On top of a robot's forearm two windows give access to a pair of toothed belts. Close them with one lid. The windows are 46 mm along the arm (x) and 66 mm across it (y), centred at (-4, ±53) from the middle of a flat milled frame of 64 x 208 mm. The frame has six M4 threads, at x = -20 and 22 and at y = -95, 0 and 95. Fingers, dust and glue have to stay out while the belts run, and a hand may lean on it with 200 N. Maintenance opens it to tension the belts, a few times in the robot's life. 100 a year.

The frame is flat and both windows lie in it, so a single flat plate covers them. I make it as large as the frame, 64 x 208 mm with 10 mm corners. It then laps the windows by at least 5 mm and leaves no ledge where glue could gather.

Thickness follows from the hand: 200 N in the middle of a 46 mm span, on a strip 66 mm wide and 3 mm thick, makes about 23 MPa. 3 mm of 6061 is plenty, and light on a moving arm.

Six 4.5 mm holes match the M4 threads. The plate is laser-cut complete, then tumbled, because hands meet its edges each time it comes off.

The model, in build123d:

```python
"""Belt cover."""

import math
from dataclasses import dataclass
from functools import cache
from build123d import *

@dataclass(frozen=True)
class Facing:
    """A milled face or pocket: all metal inside the outline goes, from the plane up to `high`; a round boss of diameter `keep` stays."""
    plane: Plane
    outline: list  # circles (x, y, r), anticlockwise, with a band stretched round them
    high: float = 10
    keep: float = 0


@dataclass(frozen=True)
class Seat:
    """A bored seat under the plane, with a lead-in chamfer."""
    plane: Plane
    d: float
    depth: float
    cored: float = 0
    lead: float = 0.5


@dataclass(frozen=True)
class PinSlot:
    """A short slot under the plane, whose flanks fit a dowel."""
    plane: Plane
    outline: list
    depth: float


@dataclass(frozen=True)
class Undercut:
    """A ring cut from the side, under the plane: a circlip groove, or the back of a flange."""
    plane: Plane
    inner: float
    outer: float
    width: float
    inside: bool = False


@dataclass(frozen=True)
class Track:
    """A curved groove about the plane's origin, between two radii and `half` degrees each way: all metal in it goes, from the plane up to `high`."""
    plane: Plane
    inner: float
    outer: float
    half: float
    high: float
    corner: float = 0


@dataclass(frozen=True)
class Splined:
    """The spline on a shaft's end, along z."""
    start: float
    end: float


@dataclass(frozen=True)
class Holes:
    """Drilled, countersunk, tapped or reamed holes under the plane; `sunk` is a counterbore's diameter and depth."""
    plane: Plane
    points: list
    d: float
    depth: float
    kind: str = "drill"
    blind: bool = False
    sunk: tuple = (0, 0)


def polar(r, angle):
    return r * math.cos(math.radians(angle)), r * math.sin(math.radians(angle))


def corners(x, y):
    return [(x, y), (-x, y), (-x, -y), (x, -y)]


def disc(d, x=0.0, y=0.0):
    return [(x, y, d / 2)]


def oblong(w, h, r):
    return [(x, y, r) for x, y in corners(w / 2 - r, h / 2 - r)]


def up(x, y, z, turn=0.0):
    return Plane((x, y, z), (*polar(1, turn), 0), (0, 0, 1))


PITCH = {3: 0.5, 4: 0.7, 5: 0.8, 6: 1, 8: 1.25, 10: 1.5, 12: 1.75, 16: 1.5, 20: 2.5}  # M16 is the fine thread of ports and sockets
CLEAR = {3: 3.4, 4: 4.5, 5: 5.5, 6: 6.6, 8: 9, 10: 11, 12: 13.5, 20: 22}  # ISO 273 medium
CORE = {3: 2.5, 4: 3.3, 5: 4.2, 6: 5, 8: 6.8, 10: 8.5, 12: 10.2, 16: 14.5, 20: 17.5}
SINK = {5: 11.2, 8: 17.9}  # ISO 10642
SPLINE_D = 12
SPLINE_MODULE = 0.4
SPLINE_TEETH = 27
SPLINE_ANGLE = 25
SPLINE_TIP = round(SPLINE_MODULE * (SPLINE_TEETH + 2), 1)
SPLINE_ROOT = round(SPLINE_MODULE * (SPLINE_TEETH - 2.5), 1)
HATCH_PAD = oblong(64, 208, 10)
HATCH_HOLES = [(x, y) for x in (-20, 22) for y in (-95, 0, 95)]
BELT_COVER = HATCH_PAD, 3, [Holes(up(0, 0, 3), HATCH_HOLES, CLEAR[4], 3)]


def hull(outline):
    """A sketch of the band that is stretched round the circles."""
    with BuildSketch() as sketch:
        if len(outline) == 1:
            with Locations(outline[0][:2]):
                Circle(outline[0][2])
        else:
            with BuildLine():
                for (x, y, r), (start, sweep), (nx, ny, nr) in zip(outline, wraps(outline), outline[1:] + outline[:1]):
                    CenterArc((x, y), r, start, sweep)
                    Line(Vector(x, y) + polar(r, start + sweep), Vector(nx, ny) + polar(nr, start + sweep))
            make_face()
    return sketch.sketch


def wraps(outline):
    """Where the band meets each circle, and how far it wraps it, in degrees."""
    normals = [math.degrees(math.atan2(b[1] - a[1], b[0] - a[0]) - math.acos((a[2] - b[2]) / math.dist(a[:2], b[:2]))) for a, b in zip(outline, outline[1:] + outline[:1])]
    return [(before, (after - before) % 360) for before, after in zip(normals[-1:] + normals, normals)]


def sector(r, start, sweep):
    with BuildSketch() as sketch:
        with BuildLine():
            arc = CenterArc((0, 0), r, start, sweep)
            Polyline(arc @ 1, (0, 0), arc @ 0)
        make_face()
    return sketch.sketch


def bow(inner, outer, half, corner=0.0):
    """A piece of a ring, `half` degrees each way from +x."""
    with BuildSketch() as sketch:
        add(sector(outer, -half, 2 * half))
        Circle(inner, mode=Mode.SUBTRACT)
        if corner:
            fillet(sketch.vertices(), corner)
    return sketch.sketch


@cache
def spline_section(root, tip, play=0.0):
    """Involute teeth between two diameters, one of them at +x."""
    pitch, angle, roll = SPLINE_MODULE * SPLINE_TEETH, math.radians(SPLINE_ANGLE), lambda a: math.tan(a) - a
    thick = SPLINE_MODULE * math.pi / 2 + play
    at = lambda d, k, side: polar(d / 2, 360 * k / SPLINE_TEETH + side * math.degrees(thick / pitch + roll(angle) - roll(math.acos(pitch * math.cos(angle) / d))))
    with BuildSketch() as sketch:
        with BuildLine():
            for k in range(SPLINE_TEETH):
                for side in (-1, 1):
                    ThreePointArc(*[at(d, k, side) for d in (root, (root + tip) / 2, tip)])
                RadiusArc(at(tip, k, -1), at(tip, k, 1), -tip / 2)
                RadiusArc(at(root, k, 1), at(root, k + 1, -1), -root / 2)
        make_face()
    return sketch.sketch


def pad(plane, outline, amount, taper=0.0, mode=Mode.ADD):
    extrude(plane * hull(outline), amount=abs(amount), dir=plane.z_dir * math.copysign(1, amount), taper=taper, mode=mode)


def cut(plane, outline, amount):
    pad(plane, outline, amount, mode=Mode.SUBTRACT)


def turn(profile, plane=Plane.XY, mode=Mode.ADD, blend=0.0):
    """Revolves a closed profile of (diameter, z) about the plane's normal."""
    with BuildSketch(Plane(plane.origin, plane.x_dir, -plane.y_dir)) as sketch:
        with BuildLine():
            Polyline([(d / 2, z) for d, z in profile], close=True)
        make_face()
        if blend:
            fillet([v for v in sketch.vertices() if v.X > 0], blend)
    revolve(sketch.sketch, Axis(plane.origin, plane.z_dir), mode=mode)


def solid(profile):
    return [(0, profile[0][1]), *profile, (0, profile[-1][1])]


def sleeve(outer, inner, z0, z1):
    return [(inner, z0), (outer, z0), (outer, z1), (inner, z1)]


def drilled(holes):
    """Diameter and depth of the drill."""
    if holes.kind == "tap":
        return CORE[holes.d], holes.depth + holes.blind * 2 * PITCH[holes.d]
    if holes.kind == "sink":
        return CLEAR[holes.d], holes.depth
    return (round(holes.d) - 0.2, holes.depth + holes.blind) if holes.kind == "ream" else (holes.d, holes.depth)


def machine(cuts):
    under = (Align.CENTER, Align.CENTER, Align.MAX)
    for c in cuts:
        if isinstance(c, Facing) and c.keep:
            turn(sleeve(2 * c.outline[0][2], c.keep, 0, c.high), c.plane, Mode.SUBTRACT)
        elif isinstance(c, Facing):
            cut(c.plane, c.outline, c.high)
        elif isinstance(c, Seat):
            turn(solid([(c.d, -c.depth), *([(c.d, -c.lead)] if c.lead else []), (c.d + 2 * c.lead, 0)]), c.plane, Mode.SUBTRACT)
        elif isinstance(c, PinSlot):
            cut(c.plane, c.outline, -c.depth)
        elif isinstance(c, Undercut):
            turn(sleeve(c.outer, c.inner - c.inside, -c.width, 0), c.plane, Mode.SUBTRACT)
        elif isinstance(c, Track):
            extrude(c.plane * bow(c.inner, c.outer, c.half, c.corner), c.high, mode=Mode.SUBTRACT)
        elif isinstance(c, Splined):
            extrude(up(0, 0, c.start) * (hull(disc(SPLINE_D + 1)) - spline_section(SPLINE_ROOT, SPLINE_TIP + 0.1)), c.end - c.start, dir=(0, 0, 1), mode=Mode.SUBTRACT)
        elif c.kind == "sink":
            for p in c.points:
                turn(solid([(CLEAR[c.d], -c.depth), (CLEAR[c.d], (CLEAR[c.d] - SINK[c.d]) / 2), (SINK[c.d] + 2, 1)]), Plane(c.plane.location * Pos(*p)), Mode.SUBTRACT)
        else:
            with Locations(*[c.plane.location * Pos(x, y) for x, y in c.points]):
                for d, depth in dict.fromkeys([(c.d, c.depth), *([drilled(c)] if c.blind else []), *([c.sunk] if c.sunk[0] else [])]):
                    Cylinder(d / 2, depth, align=under, mode=Mode.SUBTRACT)


def plate(outline, thickness, cuts=(), edge=0.0):
    with BuildPart() as part:
        pad(Plane.XY, outline, thickness)
        if edge:
            fillet(part.edges().group_by(Axis.Z)[-1], edge)
        machine(cuts)
    return part.part


result = plate(*BELT_COVER)
```
